Design the guard that closes the gap between the right side of a switchgear truck's frame and the cabinet, so that nobody in front can reach live parts behind. No opening may pass a 12 mm finger.

Coordinates: x outward from the frame's side face, y rearward from the truck's front plane, z up from the wheels' lowest point.
- The side face has M4 threads at y 87, z 113 and z 412.
- The roof's edge stands 2 mm proud of the side face, from z 478 to 482.
- Above the roof an upper shield has its front face at y 73 and its edge at x 27. It has 6.4 mm holes for M5 screws at x 14, z 504 and z 615.
- The guard must reach x 27 and cover z 80 to 610. Keep it behind y 15.

It carries no load but a careless push. Indoors, visible, 1,500 a year.

A strip 27 mm wide and over half a metre high is limp when flat, so I fold it from 2 mm DC01 with a flange along each edge. The inner flange runs 26 mm rearward along the frame's side and takes the two M4 screws through 5 mm holes. The outer one runs forward to y 21 and stiffens the free edge.

The web between them lies at y 71 to 73, directly on the front of the upper shield, and shares its M5 screws through 6 mm holes. The piece stands from z 70 to z 625.

The roof's proud edge would foul the inner flange, so from z 468 upward I cut that flange away with 6 mm of the web. Up to just above the roof this leaves a slot only 6 mm wide, and above it the shield lies behind. The front corners of the outer flange are bevelled.

Laser cutting and two folds need no special tool at this volume. Powder coat suits a visible indoor part.

CAD program (CadQuery, mm):

```python
"""Right wing. Here x runs from the truck's middle, so the frame's side face lies at x 292; y and z are as in the brief."""

import cadquery as cq

FRAME_TOP = 482
SIDE_X = 292
SHIELD_T = 2
SHIELD_HALF = 319
SHIELD_Y = 73
SHIELD_REAR = 104
SHIELD_SCREWS = [(306, z) for z in (504, 615)]
WING_FRONT, WING_Z, WING_SCREWS = 21, (70, 625), [(87, 113), (87, 412)]

low, high = WING_Z
r_in, r_out = SHIELD_T, 2 * SHIELD_T  # the inside radius is one thickness

# The section of the bent sheet
wing = (
    cq.Workplane("XY", origin=(0, 0, low))
    .moveTo(SIDE_X + SHIELD_T, SHIELD_Y + 24)
    .lineTo(SIDE_X + SHIELD_T, SHIELD_Y + r_in)
    .tangentArcPoint((r_in, -r_in))
    .lineTo(SHIELD_HALF - r_out, SHIELD_Y)
    .tangentArcPoint((r_out, -r_out))
    .lineTo(SHIELD_HALF, WING_FRONT)
    .lineTo(SHIELD_HALF - SHIELD_T, WING_FRONT)
    .lineTo(SHIELD_HALF - SHIELD_T, SHIELD_Y - SHIELD_T - r_in)
    .tangentArcPoint((-r_in, r_in))
    .lineTo(SIDE_X + r_out, SHIELD_Y - SHIELD_T)
    .tangentArcPoint((-r_out, r_out))
    .lineTo(SIDE_X, SHIELD_Y + 24)
    .close()
    .extrude(high - low)
)

roof = cq.Workplane("XY", origin=(SIDE_X, WING_FRONT, FRAME_TOP - 14)).box(
    6, SHIELD_REAR - WING_FRONT, high - FRAME_TOP + 14, centered=False
)
wing = wing.cut(roof)  # clears the roof

corners = (
    cq.Workplane("YZ", origin=(SHIELD_HALF, 0, 0))
    .polyline([(WING_FRONT, low), (WING_FRONT + 32, low), (WING_FRONT, low + 13)])
    .close()
    .polyline([(WING_FRONT, high), (WING_FRONT + 32, high), (WING_FRONT, high - 3)])
    .close()
    .extrude(-SHIELD_T)
)
wing = wing.cut(corners)

side_holes = (
    cq.Workplane("YZ", origin=(SIDE_X, 0, 0))
    .pushPoints(WING_SCREWS)
    .circle(5 / 2)
    .extrude(SHIELD_T)
)
shield_holes = (
    cq.Workplane("XZ", origin=(0, SHIELD_Y, 0))
    .pushPoints(SHIELD_SCREWS)
    .circle(6 / 2)
    .extrude(SHIELD_T)
)
wing = wing.cut(side_holes).cut(shield_holes)

result = wing
```
